The 5 mm steel deck of a track beam has a slot for the idler wheel, and the deck needs strengthening round it. Measured forward from the sprocket's axis, the slot begins at 1,323 mm with a half-circle of 55 mm radius and runs out through the deck's front edge at 1,635 mm. The deck is 194 mm wide. A kerb pushes the wheel sideways with 12 kN, which spreads the two arms and bends them hardest at the slot's closed end. The wheel needs the full slot width. The track's guides pass 74 mm above the deck, and a customer's cross beam may cover it up to 1,230 mm. The part is welded on and works in mud; 300 are needed a year.

The deck is weakest at the slot's closed end, so the added steel should be widest there and follow the edge. I cut a U from 8 mm S355 by laser, which matches the deck for welding. Deck and U together are 13 mm thick where the deck alone had 5.

The inner edge repeats the slot, with the same 55 mm radius, so the wheel loses no room. The outer edge is a half-circle of 90 mm radius that starts at 1,268 mm. This leaves 55 mm of plate behind the slot and 35 mm along each arm.

At 180 mm over the arms, the U stays 7 mm inside the deck's edges, where its outer weld runs. The arms end level with the deck at 1,635 mm, with corners of 10 mm radius.

The part in CadQuery (millimetres):

```python
"""Horseshoe plate."""

import cadquery as cq

BEAM_END = 1645
CORNER_R = 10
SLOT_START, SLOT_HALF, HORSESHOE_START, HORSESHOE_HALF, HORSESHOE_T = 1323, 55, 1268, 90, 8


def open_slot(start, half, end):
    """Round at start, cut square at end."""
    return (
        cq.Workplane("XY")
        .moveTo(end, -half)
        .lineTo(end, half)
        .lineTo(start + half, half)
        .threePointArc((start, 0), (start + half, -half))
        .close()
    )


plate = (
    open_slot(HORSESHOE_START, HORSESHOE_HALF, BEAM_END - CORNER_R)
    .extrude(HORSESHOE_T)
    .cut(open_slot(SLOT_START, SLOT_HALF, BEAM_END).extrude(HORSESHOE_T))
    .edges("|Z")
    .edges(">X")
    .fillet(CORNER_R)
)

result = plate
```
